We need the lower half of the gearbox that turns the left side brush of a robot vacuum cleaner. It holds the gears in place and guides the brush's shaft.

Places are inward and rearward from the brush's axis, heights from the floor.
- The brush gear, 33.2 across, lies on the axis from 18.6 to 22.6. Its journal, about 8 across, goes down to 12 through a 12.6 hole in the chassis. There the brush's hub begins, and a felt washer on it, 1 thick, keeps hair and dust from the bore.
- Two double gears run on 2 mm pins, 16 long, at (17.7, 8.2) and (14.0, 21.9). The undersides of these gears are at 18.7 and 22.7, and they are 22.4 across.
- The motor's shaft is at (-0.1, 21.9). Its pinion ends at 26.8 and must not creep off.
- A lid closes the case at 32.4. Its bores hold the upper ends of the pins, which reach 32.6. Chassis bosses with their tops at 30.8 stand at (-3, -22.5), (33, -1) and (-16.5, 28.5).

The brush turns at 140 rpm with 0.05 N m at most, which puts 3 N on a gear tooth. Hair and dust abound. We build 100,000 a year.

Gear centres and pressed pins have to stay true for years, so the case is glass-filled nylon, which creeps little. Moulding forms all the seats in one piece. It parts on the flange.

The wall is 1.5 thick and wraps the train closely, with about 0.7 beside the tips of the brush gear. The floor is 1.6 thick.

On the axis a boss, 11.6 across, passes through the chassis and ends at 13. Its 8.15 bore guides the journal over 5.5 mm. A plain bore is enough for 140 rpm, where the surface moves at only 0.06 m/s.

Two posts carry the double gears on thrust faces at 18.5 and 22.5, which leave 0.2 of play. Their 1.98 bores grip the pins. A third, thin post ends at 26.2, 0.6 below the motor's pinion, and keeps it on its shaft.

The flange is 1.6 thick. Its three ears lie on the chassis bosses, so that the same 2.9 mm screws hold lid and case.

CAD program (FreeCAD, mm):

```python
"""Left brush case."""

import math

import FreeCAD as App
import Part
from FreeCAD import Vector

THIN = 1.6
DRAFT = 0.6
LEAD_IN = 0.3
BIG, SMALL = 2.9, 2.2
CLEAR = {BIG: 3.2, SMALL: 2.5}
PINION = 11
FIRST = 36
FINAL = 54
FINE = 0.6
FIRST_W = 3.5
PINION_W = 4.8
PIN_SEAT = 1.98
CASE_R = 13.8  # round the motor's pinion and each double gear


def step(start, length, angle):
    return (start[0] + length * math.cos(math.radians(angle)), start[1] + length * math.sin(math.radians(angle)))


def centres(teeth, module):
    return module * (PINION + teeth) / 2


BRUSH_HUB_Z = (4, 12)
BRUSH_TRAIN = (25, 105, 180)
B_SECOND = step((0, 0), centres(FINAL, FINE), BRUSH_TRAIN[0])
B_FIRST = step(B_SECOND, centres(FIRST, FINE), BRUSH_TRAIN[1])
B_MOTOR = step(B_FIRST, centres(FIRST, FINE), BRUSH_TRAIN[2])
BOX_Z, BOX_SCREWS, BRUSH_GEAR_Z, B_SECOND_Z, B_FIRST_Z = (16.6, 32.4), [(-3, -22.5), (33, -1), (-16.5, 28.5)], 18.6, 27, 31
JOURNAL_D = 8


def slot(a, b, width):
    return [(a, width / 2), (b, width / 2)]


def belt(circles):
    """The start angle and the sweep of each arc in the outline round circles (centre, radius), which are listed anticlockwise."""
    normals = [math.degrees(math.atan2(b[1] - a[1], b[0] - a[0]) - math.acos((ra - rb) / math.dist(a, b))) for (a, ra), (b, rb) in zip(circles, [*circles[1:], circles[0]])]
    return [(into, (out - into) % 360) for into, out in zip([normals[-1], *normals], normals)]


def pad(circles, z0, z1):
    """A solid from z0 to z1 with the outline round circles. Walls over 3 high lean in by the draft."""
    high = abs(z1 - z0)
    inset = high * math.tan(math.radians(DRAFT * (high > 3.01)))
    turns = belt(circles)
    faces, ends = [], []
    for z, less in ((z0, 0), (z1, inset)):
        runs = [[Vector(*step(at, r - less, into + sweep * part), z) for part in (0, 0.5, 1)] for (at, r), (into, sweep) in zip(circles, turns)]
        edges = []
        for before, run in zip([runs[-1], *runs], runs):
            edges += [Part.LineSegment(before[-1], run[0]).toShape(), Part.Arc(*run).toShape()]
        faces.append(Part.Face(Part.Wire(edges)))
        ends.append(runs)
    root, tip = ends
    for i, ((at, r), (into, sweep)) in enumerate(zip(circles, turns)):
        faces.append(Part.Face(Part.makePolygon([root[i - 1][-1], root[i][0], tip[i][0], tip[i - 1][-1], root[i - 1][-1]])))
        side = Part.LineSegment(root[i][0], tip[i][0]).toShape()
        faces.append(side.revolve(Vector(*at, 0), Vector(0, 0, 1), sweep))
    return Part.Solid(Part.Shell(faces))


def posts(places, d, root, tip, draft=None):
    """Round posts that are d across at their tip."""
    high = abs(tip - root)
    flare = high * math.tan(math.radians(DRAFT * (high > 3.01) if draft is None else draft))
    along = Vector(0, 0, math.copysign(1, tip - root))
    if flare:
        return [Part.makeCone(d / 2 + flare, d / 2, high, Vector(*at, root), along) for at in places]
    return [Part.makeCylinder(d / 2, high, Vector(*at, root), along) for at in places]


def holes(places, d, mouth, end, draft=0):
    return posts(places, d, mouth, end, draft)


def lead_in(places, d, mouth, end):
    """Chamfers the mouths of holes."""
    return holes(places, d - 2 * LEAD_IN, mouth, mouth + math.copysign(2 * LEAD_IN, end - mouth), 45)


def bores(places, d, mouth, end, draft=0):
    """Holes that something is put into."""
    return holes(places, d, mouth, end, draft) + lead_in(places, d, mouth, end)


def box_plan(inset=0):
    return [((0, 0), 18.9 - inset), (B_SECOND, CASE_R - inset), (B_FIRST, CASE_R - inset), (B_MOTOR, CASE_R - inset)]


def box_flange(z0, z1):
    lugs = [slot(at, step(at, 6, math.degrees(math.atan2(10 - at[1], 6 - at[0]))), 7) for at in BOX_SCREWS]
    return pad(box_plan(), z0, z1).fuse([pad(lug, z0, z1) for lug in lugs]).removeSplitter()


def make_right_brush_case():
    (low, high), floor = BOX_Z, BOX_Z[0] + THIN
    case = box_flange(high, high - THIN)
    case = case.fuse(pad(box_plan(), high - THIN, low)).removeSplitter()
    case = case.fuse(posts([(0, 0)], JOURNAL_D + 3.6, low, BRUSH_HUB_Z[1] + 1)).removeSplitter()
    case = case.cut(pad(box_plan(1.5), high, floor))
    case = case.fuse(posts([(0, 0)], JOURNAL_D + 3.6, floor, BRUSH_GEAR_Z - 0.1)).removeSplitter()
    case = case.cut(bores([(0, 0)], JOURNAL_D + 0.15, BRUSH_GEAR_Z - 0.1, BRUSH_HUB_Z[1]))
    for at, z in ((B_FIRST, B_FIRST_Z), (B_SECOND, B_SECOND_Z)):
        thrust = z - FIRST_W - PINION_W - 0.2
        case = case.fuse(posts([at], 4.6, floor, thrust)).removeSplitter()
        case = case.cut(bores([at], PIN_SEAT, thrust, low))
    case = case.fuse(posts([B_MOTOR], 2.4, floor, B_FIRST_Z - 4.8)).removeSplitter()  # it keeps the motor's pinion on its shaft
    return case.cut(holes(BOX_SCREWS, CLEAR[BIG], high, high - THIN)).removeSplitter()


part = make_right_brush_case()

result = part.mirror(Vector(0, 0, 0), Vector(1, 0, 0))
Part.show(result)
```
